Background: this shaft joins a robot's drive wheel to the last gear of its reduction. Positions are along the axis from the wheel-side face of the bearing bush.

- Wheel hub: plastic, bore 5.4 mm, from −15 to −0.2 mm
- Bush: sintered bronze, bore 6 mm, from 0 to 10 mm
- Loose spacer, 6.2 mm bore, from 10.1 to 15.6 mm
- Gear: nylon, bore 5.4 mm, from 15.7 to 19.7 mm
- Outer bearing: a 5.15 mm hole in an acetal cover, from 20 to 22.5 mm
- The gear goes on first. The shaft then passes through the bush from the gear's side, and the hub is fitted last
- Wheel load 22 N, centred at −5.25 mm; torque up to 0.6 N m in both directions; 82 rpm
- Damp floors and mop water
- 60,000 a year, two per robot

Assembly decides this shape: the hub's end must grip plastic, yet pass through the bush without scratching it. I turn the body to 5.95 mm, which runs in the 6 mm bush, and step both seats down to 5.45 mm. Knurling raises them to 5.75 mm, so the crests clear the bush and still bite into the 5.4 mm bores, by 0.35 mm on the diameter.

The steps also make shoulders. Hub and gear are pressed up to them, which fixes their positions without measuring. Beyond the gear, a 4.95 mm pivot runs in the cover. Chamfers of 0.4 mm lead both ends in.

Strength is no issue. At the hub's shoulder 0.6 N m makes 19 MPa of torsion, and 22 N on about 5 mm makes 7 MPa of bending.

Stainless 303 resists the damp and cuts freely, so the 34 mm shaft is turned and knurled from bar.

The part in CadQuery (millimetres):

```python
"""Axle. The knurled seats of hub and gear are stepped down, so that their crests (5.75) pass the 6 mm bush; both are pressed up to a shoulder.

z runs from the axle's hub end toward the gear; the bush's wheel-side face, from which the brief measures, lies at z = 12."""

import cadquery as cq

AXLE_D = 5.95
AXLE_SEAT = 5.45
AXLE_PIVOT = 4.95
AXLE_L = 34
AXLE_CHAMFER = 0.4
AXLE_STEPS = (11.8, 27.7, 31.7)

r, seat, pivot, c, (hub, gear, end) = AXLE_D / 2, AXLE_SEAT / 2, AXLE_PIVOT / 2, AXLE_CHAMFER, AXLE_STEPS
axle = (
    cq.Workplane("YZ")
    .polyline([
        (0, 0), (seat - c, 0), (seat, c), (seat, hub), (r, hub), (r, gear), (seat, gear),
        (seat, end), (pivot, end), (pivot, AXLE_L - c), (pivot - c, AXLE_L), (0, AXLE_L),
    ])
    .close()
    .revolve(360, (0, 0, 0), (0, 1, 0))
)

result = axle
```
